Steel bolts, M10, run right through the laminated yokes of a transformer and through a steel clamp on either side. Sleeves insulate their shanks. Your part insulates their ends: it lies on the clamp's outer face, under the steel washer of a bolt head or nut. Each unit has four such bolts, so we need eight pieces, or 24,000 a year.

Everything is centred on the bolt. The clamp's hole is 16 mm. The sleeve in it is 14 mm outside and ends 0.75 mm below the clamp's face. The steel washer is 30 mm across. The clamp's face is flat for 25 mm either side of the bolt.

Each bolt is tightened to 3 kN and must stay tight. The voltage to hold off is no more than 4 V. The core and clamps are varnished and baked after assembly.

With at most 4 V across it, this part is sized by the bolt's pressure and by the edges it must cover.

It is a flat ring, 36 mm outside, with a 10.5 mm bore and 2 mm thick. The outside stands 3 mm past the steel washer all round, so the washer can't touch the clamp even if it sits a little off centre. It still fits on the clamp's 50 mm flat. The bore is smaller than the sleeve, so the ring covers the sleeve's end and the gap round it. Since the sleeve ends below the face, the bolt presses the ring on the clamp alone.

The pressure between steel washer and clamp is 3,000 / (0.785 × (30² − 16²)) = 6 MPa. GPO-3, a glass-polyester laminate, carries that without creeping away as a soft plastic would. The rings are routed from sheet.

CAD program (OpenSCAD, mm):

```openscad
// Insulating washer.

$fn = 96;

INSULATOR_D = 36;
INSULATOR_T = 2;
BORE = 10.5;
eps = 0.01;

module ring(bore, outside, thickness) {
    difference() {
        cylinder(d = outside, h = thickness);
        translate([0, 0, -eps])
            cylinder(d = bore, h = thickness + 2 * eps);
    }
}

ring(BORE, INSULATOR_D, INSULATOR_T);
```
